Left front arm of a folding drone, with its landing leg. Datum: hinge axis, z = 0 at the arm's underside there, x toward the rotor.

- Hinge: a fixed 9 mm post reaches z 2.4. A pin head, 12.6 mm across, spans z 10.7 to 11.8 over a wave washer 0.5 mm high. Between them a 9 mm cam, with two keys 2.4 mm wide reaching 5.7 mm from the axis, must slide but turn with the arm.
- Stop: the body's lug, opposite the arm at mid-swing, spans 46°, radius 7.75 to 9.95 mm, 3.1 mm high. Swing 112°.
- Rotor axis at x 114.6; ground pad, 7 mm across with a 3 mm stem, under z -42.8.
- A cover closes the top from z 8 (to x 14) down to z 2.5 (from x 91.5).
- The leg holds a lamp board, lit through a lens 26° off the arm.
- Five leads, about 1 mm each, pass through.

Loads: 30 N up at the foot, 30 N from a hand against the stop, 3.4 N thrust. 20,000 a year.

A foot load of 30 N at 114.6 mm puts 3.4 N m into the hinge, so I choose PA6-GF30 and mould arm and leg in one piece. Beam, knuckle and leg are all hollow and open upward, with walls of about 1.5 mm. One core forms the inside, and the leads and the lamp board drop in from above.

The hinge sleeve is 14.7 mm across at the top. Its bore has about 0.15 mm of play on the post, widens to 12.74 mm for the washer and pin head, and has two keyways for the cam. Radial ribs tie the sleeve to the knuckle's wall. A slot in the floor, 158° long, gives the 46° lug its 112° of swing, with solid abutments at both ends. A hand's 30 N at the rotor axis presses the lug, 8.85 mm from the hinge axis, with about 390 N. On 2.2 x 3.1 mm that is 57 MPa, which PA6-GF30 bears, with a strength of about 100 MPa even when moist.

The beam narrows from 23 mm at the hinge to under 14 mm near the leg, as the bending moment falls. Two bosses at x 18 and 92.5 take cover screws from below. The leg is a flared cone with a window behind the lens.

The part in build123d (millimetres):

```python
"""Front arm left. x runs from the hinge axis to the rotor; z = 0 is the ground, so the brief's z = 0 lies at z = 44 here."""

import functools
import math
from build123d import *

MOTOR = {"front": (119, -112), "rear": (121, 111)}
PIVOT = {"front": (38, -31), "rear": (45, 66)}
FOLD = {"front": 112, "rear": 57}                           # both fold rearward
REACH = {end: math.dist(MOTOR[end], PIVOT[end]) for end in MOTOR}
DRAFT = 1.5
WEB = 1.5                                                   # under a screw's head
SMALL_SCREW = (1.7, 5)
SEAM_Z = 46.5
SEAT_R = 16.3
KNUCKLE_R = 12
KNUCKLE_H = 13.5
ARM_WALL = 1.5
KNUCKLE_Z = {"front": 44, "rear": 36.5}
SEAM = {"front": [(-20, 52), (14, 52), (91.5, SEAM_Z), (140, SEAM_Z)], "rear": [(-20, SEAM_Z), (140, SEAM_Z)]}       # x, z
BEAM = {"front": [(0, 11.5, 44.3, 58, 3.5, 4), (10, 11, 44.3, 58, 4, 4.5), (20, 9.5, 43.4, 57.3, 5, 5), (34, 8.2, 42.3, 56.2, 5.5, 5), (57, 7.3, 41, 54.2, 5.5, 4.4),
                  (79.5, 6.8, 39.2, 51.6, 5.5, 3.4), (91.5, 7.5, 37, 50.3, 5.5, 2.8), (100.5, 9, 33, 50, 6.5, 2.8), (107.5, 10.2, 28.5, 50, 9, 2.8)],
        "rear": [(0, 11.3, 36.8, 50.5, 3.5, 2.4), (10, 10.8, 36.8, 50.5, 3.5, 2.2), (20, 9, 37.8, 49.9, 3.5, 2), (34, 7.2, 39.2, 49.7, 3.5, 2), (50, 6.6, 39.6, 49.7, 3.5, 2),
                 (63, 7.2, 38.2, 49.8, 4.5, 2.2), (73, 9, 33.8, 50, 6, 2.6), (81, 10.2, 28.5, 50, 9, 2.8)]}
LEG = [(4.8, 2.8), (7, 14), (9.7, 27), (13, 37), (15.5, 43.5), (SEAT_R, SEAM_Z), (16.8, 49)]      # radius, z
LEG_ROOM = [(3.4, 2.8), (8.3, 27), (11.5, 37), (14.9, 46), (15.4, 50)]
SOLE_Z, PAD_D, PAD_STEM = 1.2, 7, 3
LENS_TURN = {"front": 26, "rear": -26}                      # the left leg's lens faces this far off its arm
LENS_SLOT = (2.3, 14, 32)
ARM_SCREWS = {"front": [(18, 47.6), (92.5, 41)], "rear": [(18, 41.6), (66, 41.4)]}       # x, z of the boss's top
SLEEVE_RIBS, SLEEVE_RIB_H = (42, 90), 5                     # angles from the arm, each side
POST_D = 9
POST_TOP = 1.5
HINGE_PLAY = 0.14
KEY_W = 2.4
KEY_R = 5.7
PIN_HEAD_Z = 10.7
PIN_HEAD = (12.6, 1.1)
WAVE_FITTED = 0.5
SLEEVE_D = 14.7
STOP_R, STOP_SPAN, STOP_H = (7.6, 10.1), 46, 3.3
CUT = Mode.SUBTRACT


def tan(degrees):
    return math.tan(math.radians(degrees))


def polar(radius, degrees):
    return radius * math.cos(math.radians(degrees)), radius * math.sin(math.radians(degrees))


def level(points, x):
    """The height at x of a line through (x, z) points."""
    (x0, z0), (x1, z1) = next(((a, b) for a, b in zip(points, points[1:]) if x <= b[0]), points[-2:])
    return z0 + (z1 - z0) * (x - x0) / (x1 - x0)


def eased(rows, count):
    """Rows at even steps, on curves that pass through the given ones and never overshoot them."""
    steps = [math.hypot(b[0] - a[0], 0.6 * max(abs(v - u) for u, v in zip(a[1:], b[1:]))) for a, b in zip(rows, rows[1:])]
    rates = [[(v - u) / h for u, v in zip(a, b)] for a, b, h in zip(rows, rows[1:], steps)]
    slopes = [rates[0], *([2 * p * q / (p + q) if p * q > 0 else 0 for p, q in zip(a, b)] for a, b in zip(rates, rates[1:])), rates[-1]]
    out = []
    for i in range(count):
        s, k = i * sum(steps) / (count - 1), 0
        while k < len(steps) - 1 and s > steps[k]:
            s, k = s - steps[k], k + 1
        t, h = s / steps[k], steps[k]
        out.append([(1 + 2 * t) * (1 - t) ** 2 * a + t * (1 - t) ** 2 * h * p + t * t * (3 - 2 * t) * b + t * t * (t - 1) * h * q
                    for a, b, p, q in zip(rows[k], rows[k + 1], slopes[k], slopes[k + 1])])
    return out


def inset(half, before, after, run, wall):
    """A half section moved in by wall, measured square to the skin that runs from the section before to the one after."""
    inward, lines = (1 if half[-1][1] < half[0][1] else -1), []
    for k, (a, b) in enumerate(zip(half, half[1:])):
        n = Vector(b[1] - a[1], a[0] - b[0]).normalized() * inward
        slope = sum((after[j][0] - before[j][0]) * n.X + (after[j][1] - before[j][1]) * n.Y for j in (k, k + 1)) / (2 * run)
        lines.append((n, wall * min(math.hypot(1, slope), 1.8)))
    out = [(0, half[0][1] + lines[0][1] / lines[0][0].Y, 0)]
    for (u, v, blend), (n, d), (m, e) in zip(half[1:], lines, lines[1:]):
        shift = (n + m) * ((d + e) / 2 / (1 + n.dot(m))) + (n - m) * ((d - e) / 2 / max(1 - n.dot(m), 0.3))
        out.append((u + shift.X, v + shift.Y, blend and max(blend - 0.8 * wall * (n - m).length / (n + m).length, 0.8)))
    n, d = lines[-1]
    return [*out, (half[-1][0] + d / n.X, half[-1][1], 0) if half[-1][0] else (0, half[-1][1] + d / n.Y, 0)]


def section(half, place):
    """A symmetric outline from the corners (across, up, blend) of one half, which start on the centre line."""
    poles = [half[0][:2]]
    for a, b, c in zip(half, half[1:], half[2:]):
        toward = lambda p: tuple(b[i] + (p[i] - b[i]) * min(b[2] / math.dist(p[:2], b[:2]), 0.48 if p[2] else 0.9) for i in (0, 1))
        poles += [toward(a), b[:2], toward(c)] if b[2] else [b[:2]]
    poles.append((half[-1][0] or 1, half[-1][1]))
    points = [place(-u, v) for u, v in poles[:0:-1]] + [place(u, v) for u, v in poles]
    curve = Edge.make_bspline(points, [0] * 3 + list(range(len(points) - 2)) + [len(points) - 3] * 3, 3)
    return Wire([curve, Edge.make_line(points[-1], points[0])])


def skin(rows, corners, place, wall, count):
    """A solid lofted through rows; with wall, the room inside a shell of that thickness."""
    rows = eased(rows, count)
    halves = [corners(*row) for row in rows]
    if wall:
        near = [(max(k - 1, 0), min(k + 1, count - 1)) for k in range(count)]
        halves = [inset(half, halves[a], halves[b], rows[b][0] - rows[a][0], wall) for half, (a, b) in zip(halves, near)]
    return Solid.make_loft([section(half, functools.partial(place, row)) for half, row in zip(halves, rows)])


@functools.cache
def beam(end, side, wall=0.0):
    """The arm's beam below (side -1) or above (side 1) the seam, and a little past it."""
    def corners(x, half, keel_z, crown_z, keel_blend, crown_blend):
        seam = level(SEAM[end], x)
        z, blend, lean = (crown_z, crown_blend, tan(14)) if side > 0 else (keel_z, keel_blend, tan(7))
        return [(0, z, 0), (half - abs(z - seam) * lean, z - side * 0.3, blend), (half + 2 * lean, seam - 2 * side, 0)]
    return skin(BEAM[end], corners, lambda row, y, z: Vector(row[0], y, z), wall, 22)


def turned(points, smooth=None):
    """A body of revolution about z from (radius, z) corners; those from smooth[0] to smooth[1] lie on one curve."""
    with BuildPart(mode=Mode.PRIVATE) as body:
        with BuildSketch(Plane.XZ):
            with BuildLine():
                if smooth:
                    Spline(points[smooth[0]:smooth[1] + 1])
                    Polyline(points[smooth[1]:] + points[:smooth[0] + 1])
                else:
                    Polyline(points, close=True)
            make_face()
        revolve(axis=Axis.Z)
    return body.part.solid()


def outline(corners, grow=0.0):
    """A face from corners (u, v) or (u, v, radius), moved out all round by grow."""
    points = [Vector(c[0], c[1]) for c in corners]
    way = math.copysign(1, sum(a.cross(b).Z for a, b in zip(points, points[1:] + points[:1])))
    marks = []
    for k, (p, c) in enumerate(zip(points, corners)):
        a, b = (p - points[k - 1]).normalized(), (points[(k + 1) % len(points)] - p).normalized()
        p += Vector(a.Y + b.Y, -a.X - b.X) * (way * grow / (1 + a.dot(b)))
        radius = max(c[2] + grow * way * math.copysign(1, a.cross(b).Z), 0.15) if len(c) > 2 and c[2] else 0
        cut = radius * (b - a).length / (b + a).length
        marks.append((p - a * cut, p + (b - a).normalized() * (math.hypot(radius, cut) - radius), p + b * cut) if radius else (p, None, p))
    edges = []
    for (start, middle, finish), following in zip(marks, marks[1:] + marks[:1]):
        edges += [Edge.make_three_point_arc(start, middle, finish)] if middle is not None else []
        edges.append(Edge.make_line(finish, following[0]))
    return Face(Wire(edges))


SIDE, FRONT = Plane.YZ, Plane((0, 0, 0), x_dir=(1, 0, 0), z_dir=(0, -1, 0))     # (y, z) along +x; (x, z) along -y


def prism(corners, start, finish, draft=0.0, grow=0.0, plane=Plane.XY):
    """The outline carried along the plane's normal from start to finish, narrowing by draft on the way."""
    first = plane.offset(start) * outline(corners, grow)
    if not draft:
        return Solid.extrude(first, plane.z_dir * (finish - start))
    last = plane.offset(finish) * outline(corners, grow - abs(finish - start) * tan(draft))
    return Solid.make_loft([first.outer_wire(), last.outer_wire()], ruled=True)


def oblong(u0, u1, v0, v1, radius=0.0):
    return [(u0, v0, radius), (u1, v0, radius), (u1, v1, radius), (u0, v1, radius)]


def both(half):
    """A whole outline from its +u half."""
    return [*half, *((-c[0], *c[1:]) for c in half[::-1])]


def post(u, v, start, finish, d, draft=0.0, plane=Plane.XY):
    """A round post or hole along the plane's normal, d across at start and narrowing by draft toward finish."""
    seat = Plane(plane.from_local_coords((u, v, start)), z_dir=plane.z_dir * math.copysign(1, finish - start))
    length = abs(finish - start)
    return Solid.make_cone(d / 2, d / 2 - length * tan(draft), length, seat) if draft else Solid.make_cylinder(d / 2, length, seat)


def sector(inner, outer, middle, span, start, finish):
    """A piece of a ring about z."""
    side = Plane.XZ.rotated((0, 0, middle - span / 2)) * outline(oblong(inner, outer, start, finish))
    return Solid.revolve(side, span, Axis.Z)


def rib(a, b, start, finish, thick, draft=0.75):
    """A rib in plan from a to b, thick at the height start and thinning toward finish."""
    a, b = Vector(*a), Vector(*b)
    n = Vector(0, 0, 1).cross(b - a).normalized() * thick / 2
    return prism([(p.X, p.Y) for p in (a + n, b + n, b - n, a - n)], start, finish, draft)


def screw_well(x, y, top, head):
    """The counterbore for a head of that size, from below up to the web of a boss."""
    return post(x, y, top - WEB, 10, head + 0.4, -0.6)


def above_seam(end, lift=0.0):
    return prism([(x, z + lift) for x, z in SEAM[end]] + [(140, 90), (-20, 90)], -60, 60, plane=FRONT)


def knuckle(end, side, wall=0.0):
    """The barrel below (side -1) or above (side 1) the seam, and a little past it."""
    seam, far = level(SEAM[end], 0), KNUCKLE_Z[end] + (KNUCKLE_H + 0.1) * (side > 0) - side * wall
    rim = KNUCKLE_R - wall - abs(far - seam) * tan(DRAFT)
    with BuildPart(mode=Mode.PRIVATE) as barrel:
        add(turned([(0, seam - 3 * side), (KNUCKLE_R - wall + 3 * tan(DRAFT), seam - 3 * side), (rim, far), (0, far)]))
        fillet(barrel.edges().filter_by(GeomType.CIRCLE).sort_by(Axis.Z)[-1 if side > 0 else 0], 0.5 if wall else 1.3)
    return barrel.part.solid()


def leg(wall=False):
    if wall:
        return turned([(0, LEG_ROOM[0][1]), *LEG_ROOM, (0, LEG_ROOM[-1][1])])
    return turned([(0, SOLE_Z), (PAD_D / 2 + 0.2, SOLE_Z), (4.4, SOLE_Z + 0.5), *LEG, (0, LEG[-1][1])], (3, 2 + len(LEG)))


def lens_slot(end, side, grow=0.0):
    """The window behind the lens, cut along the arm."""
    half, *heights = LENS_SLOT
    (y0, low), (y1, high) = ((polar(level([(z, r) for r, z in LEG], z) - ARM_WALL / 2, side * LENS_TURN[end])[1], z) for z in heights)
    return prism([(y0 - half, low, 1), (y0 + half, low, 1), (y1 + half, high, 1), (y1 - half, high, 1)], REACH[end] + 2, REACH[end] + 40, grow=grow, plane=SIDE)


def harness_notch(side):
    """Where the wires leave a rear knuckle."""
    return Rot(0, 0, side * 165) * prism(both([(1.9, SEAM_Z - 4, 1.2), (2.1, SEAM_Z + 1)]), 9, 14, plane=SIDE)


end = "front"
side = 1

z, motor = KNUCKLE_Z[end], Pos(REACH[end], 0, 0)
top, sweep, (near, near_top) = z + PIN_HEAD_Z + PIN_HEAD[1] - 0.05, FOLD[end] + STOP_SPAN + 0.1, ARM_SCREWS[end][0]
with BuildPart() as part:
    add([knuckle(end, -1), beam(end, -1), motor * leg()])
    add(above_seam(end), mode=CUT)
    add([knuckle(end, -1, ARM_WALL), beam(end, -1, ARM_WALL), motor * leg(True)], mode=CUT)
    add(post(0, 0, top, z + 0.5, SLEEVE_D, -0.55))      # hinge sleeve
    ribs = [rib(polar(5.3, s * angle), polar(15, s * angle), z - 1, z + SLEEVE_RIB_H, 1.4) for angle in SLEEVE_RIBS for s in (1, -1)]
    ribs.append(rib((5.3, 0), (near - 2.2, 0), z - 1, min(z + SLEEVE_RIB_H, near_top) - 0.3, 1.4))
    ribs += [sector(5.3, 11, s * (180 - sweep / 2 - 6), 14, z + 0.5, z + STOP_H) for s in (1, -1)]       # abutments of the stop
    room = knuckle(end, -1, ARM_WALL / 2) + beam(end, -1, ARM_WALL / 2)
    add([web & room for web in ribs])
    add([post(0, 0, z - 1, top + 1, POST_D + HINGE_PLAY - 0.02, -0.55), post(0, 0, z + PIN_HEAD_Z - WAVE_FITTED, top + 1, PIN_HEAD[0] + HINGE_PLAY)], mode=CUT)
    add(prism(oblong(-KEY_W / 2, KEY_W / 2, -KEY_R, KEY_R), z + POST_TOP + 0.4, top + 1, -0.55, HINGE_PLAY / 2), mode=CUT)
    add(sector(*STOP_R, 180, sweep, z - 1, z + STOP_H + 0.1), mode=CUT)
    for x, boss in ARM_SCREWS[end]:
        add(post(x, 0, boss, 25, 5.4, -1) & beam(end, -1, ARM_WALL / 2))
        add([screw_well(x, 0, boss, 1.9 * SMALL_SCREW[0]), post(x, 0, boss - 3, boss + 1, SMALL_SCREW[0] + 0.3)], mode=CUT)
    add(post(REACH[end], 0, 0, 5, PAD_STEM), mode=CUT)
    add(lens_slot(end, side), mode=CUT)
    if end == "rear":
        add(harness_notch(side), mode=CUT)

result = part.part
```
